Two round plates form the hub of a spraying drone. Pillars keep them parallel between the arm clamps.

- The plates' facing sides are 78 mm apart, the height that the clamps also fill.
- The lower plate is 4 mm thick, the upper 2.5 mm. Both have a 4.5 mm hole on the pillar's axis, 90 mm from the hub's centre, and are fixed from outside.
- A circuit board of 80 mm radius lies between the plates, on the same centre.
- Worst load: 85 N along the pillar, push or pull.
- Vibration from the rotors; some damp.
- 4,800 a year.

The length is given: 78 mm, the same as the clamps, so that the plates aren't bent when the screws are tightened. What remains is the diameter and the ends.

An 8 mm round bar leaves 6 mm to the circuit board and 2 mm of metal round an M4 thread. At that section 85 N gives 85 / 37.7 = 2.3 MPa, so a thicker bar would only add mass. Bar of 6061-T6 turns quickly, and both ends can be faced square to length.

Each end has an M4 thread 10 mm deep in a hole drilled to 13 mm. An M4 × 10 screw reaches 6 mm in through the lower plate and 7.5 mm through the upper one, so it never bottoms. The rims have 0.4 mm chamfers, which keep burrs from under the plates.

The part in FreeCAD (millimetres):

```python
"""Plate spacer."""

import FreeCAD as App
import Part
from FreeCAD import Vector

BODY_ROWS = [(164, -57), (168.5, -40), (171.7, -20), (172.8, -8), (173, 0), (172.4, 8), (170.5, 17), (165, 30), (156, 43), (145, 54), (134, 63)]
BELLY_Z = BODY_ROWS[0][1]
SPACER_D = 8
SPACER_THREAD = 10
DECK_Z = 21
SPACER_L = DECK_Z - BELLY_Z
EDGE = 0.4

spacer = Part.makeCylinder(SPACER_D / 2, SPACER_L)
spacer = spacer.makeChamfer(EDGE, [e for e in spacer.Edges if isinstance(e.Curve, Part.Circle)])
for end, inward in ((Vector(0, 0, 0), Vector(0, 0, 1)), (Vector(0, 0, SPACER_L), Vector(0, 0, -1))):
    spacer = spacer.cut(Part.makeCylinder(2, SPACER_THREAD, end, inward))  # M4
    spacer = spacer.cut(Part.makeCylinder(3.3 / 2, SPACER_THREAD + 3, end, inward))

result = spacer
Part.show(result)
```
